- Sits inside a drone's wing over a tail boom and passes the boom's load into the wing.
- Datum: leading edge and chord line; x aft, z up.
- Bonded between spar web (x 98.3), rear spar (x 218) and skins. Their insides are at z -5.4 and 20 in front, -1 and 5.2 behind.
- Room: 22 mm to each side of the boom's axis, less a 1.5 mm metal plate on each face.
- Crosswise: torque tube 20 mm at x 111, z 7.3; dowel 7.94 mm at x 170, z 5.3; servo leads at x 132, z 6.5.
- Upright on the boom's axis: screw bush at x 190, 10.9 mm, with a 14.9 mm head above z 5; 8 mm servo socket at x 132, open below.
- Loads: 74 N m into the torque tube; 660 N down on the bush.
- 240 a year.

The torque tube sets the thickness. In an 18 mm block its glue line is π x 20 x 18 = 1,130 mm², and 74,000 N mm at a radius of 10 mm makes 6.5 MPa, fair for epoxy. A 6 mm rib would see 20. The block also has to surround the bush's 14.9 mm head, and 18 mm leaves 1.5 mm of wood on each side.

I rout it from birch plywood, whose crossed plies resist splitting round so many holes. The outline fills the room between the skins from spar to spar.

The bush has an 11 mm bore, widened to 15 mm above z 5. Its head bears on that ledge of 82 mm²: 660 / 82 = 8 MPa. The tube's bore is 20.1 mm and leaves only about 2 mm of wood above and below, so the metal plates must back it. A 9 mm hole carries the leads across, and an 8.1 mm hole, drilled upright through it, takes the socket.

The model, in FreeCAD:

```python
"""Rear boom block, drawn lying flat: x aft from the leading edge, y up from the chord line (the brief's z), z through the thickness."""

import math
import FreeCAD as App
import Part
from FreeCAD import Vector

UP, DOWN = 1, -1
SKIN = 1
BOND = 0.18  # glue line
ROOM = SKIN + BOND
PLY_THIN = 3
PLY_BLOCK = 18
WING = {UP: ((0, 0), (0, 0.045), (0.12, 0.098), (0.42, 0.0986), (0.72, 0.0476)),
        DOWN: ((0, 0), (0, 0.026), (0.06, 0.033), (0.2, 0.0296), (0.3, 0.0259)), "edge": SKIN}
CHORD = 250
SPAR_X = 91
JOINER_T = 6.35
JOINER_PLAY = 0.15
SOCKET_WALL = 1
SOCKET_HALF = JOINER_T / 2 + JOINER_PLAY + SOCKET_WALL
SPAR_HALF = SOCKET_HALF + PLY_THIN
TORQUE_X = 111
TORQUE_Z = 7.3
TORQUE_D = 20
EDGE_STRIP = (32, 20)  # centre wing's rear spar, from and to, ahead of the trailing edge
BOOM_BOLTS = ((72, 16.6), (190, 6.5))
BUSH_HOLES, BUSH_FLOOR = (11, 15), 1.5  # body and head of the bushes under the wing and boom screws; metal under the screw's seat
DOWEL_X = 170
DOWEL_Z = 5.3
DOWEL_D = 7.938
LEAD_X = 132
LEAD_Z = 6.5
LEAD_WINDOW = 9
PLUG_HOLE = 8.1
END_RIB_SHORT = 16


def poles(foil, side):
    return [Vector(u * CHORD, side * (h * CHORD + foil["edge"] * (k > 0)), 0) for k, (u, h) in enumerate(foil[side])]


def bezier(points, t):
    while len(points) > 2:
        points = [a + (b - a) * t for a, b in zip(points, points[1:])]
    return points[0] + (points[1] - points[0]) * t, (points[1] - points[0]).normalize()


def run_height(foil, side, ahead, inset=0.0):
    """z of the straight run, so far ahead of the trailing edge."""
    u, h = foil[side][-1]
    slope = h / (1 - u)
    return side * (foil["edge"] + slope * ahead - inset * math.hypot(1, slope))


def surface(foil, side, inset):
    """Nose curve of one side, inset from the outer face, and its direction at the rear end."""
    points = poles(foil, side)
    steps = [k / 12 for k in range(13)]
    spots = [bezier(points, t) for t in steps]
    nose = Part.BSplineCurve()
    nose.interpolate(Points=[p + Vector(d.y, -d.x, 0) * (side * inset) for p, d in spots],
                     Parameters=steps, InitialTangent=spots[0][1], FinalTangent=spots[-1][1])
    return nose, spots[-1][1]


def along(curve, t):
    """The point at a fraction t of the curve's length."""
    return curve.value(curve.parameterAtDistance(t * curve.length(), curve.FirstParameter))


def section(foil, inset, short):
    (upper, upper_way), (lower, lower_way) = (surface(foil, side, inset) for side in (UP, DOWN))
    steps = [(k / 14) ** 2 for k in range(15)]
    points = [along(upper, t) for t in steps[:0:-1]] + [along(lower, t) for t in steps]
    nose = Part.BSplineCurve()
    nose.interpolate(Points=points, InitialTangent=upper_way * -1, FinalTangent=lower_way)
    runs = Part.makePolygon([points[-1],
                             Vector(CHORD - short, run_height(foil, DOWN, short, inset), 0),
                             Vector(CHORD - short, run_height(foil, UP, short, inset), 0),
                             points[0]])
    return Part.Wire([nose.toShape()] + runs.Edges)


def rib_blank(foil, start, end, thickness):
    """The room between the skins from x = start to end, laid on the XY plane."""
    blank = Part.Face(section(foil, ROOM, END_RIB_SHORT)).extrude(Vector(0, 0, thickness))
    return blank.common(Part.makeBox(end - start, 80, thickness + 2, Vector(start, -40, -1)))


def rod(d, start, end):
    way = Vector(end) - Vector(start)
    return Part.makeCylinder(d / 2, way.Length, Vector(start), way)


REAR_BLOCK_X = (SPAR_X + SPAR_HALF, CHORD - EDGE_STRIP[0])

rib = rib_blank(WING, *REAR_BLOCK_X, PLY_BLOCK)

# torque tube, leads and dowel
holes = [rod(d, (x, z, -1), (x, z, PLY_BLOCK + 1))
         for x, z, d in [(TORQUE_X, TORQUE_Z, TORQUE_D + 0.1), (LEAD_X, LEAD_Z, LEAD_WINDOW), (DOWEL_X, DOWEL_Z, DOWEL_D + 0.1)]]

# boom bolt's bush
x, seat = BOOM_BOLTS[1]
floor = seat - BUSH_FLOOR
holes.append(rod(BUSH_HOLES[0], (x, floor - 40, PLY_BLOCK / 2), (x, floor + 20, PLY_BLOCK / 2)))
holes.append(rod(BUSH_HOLES[1], (x, floor, PLY_BLOCK / 2), (x, floor + 20, PLY_BLOCK / 2)))

# plug
holes.append(rod(PLUG_HOLE, (LEAD_X, -20, PLY_BLOCK / 2), (LEAD_X, 30, PLY_BLOCK / 2)))

for hole in holes:
    rib = rib.cut(hole)

result = rib.removeSplitter()
Part.show(result)
```
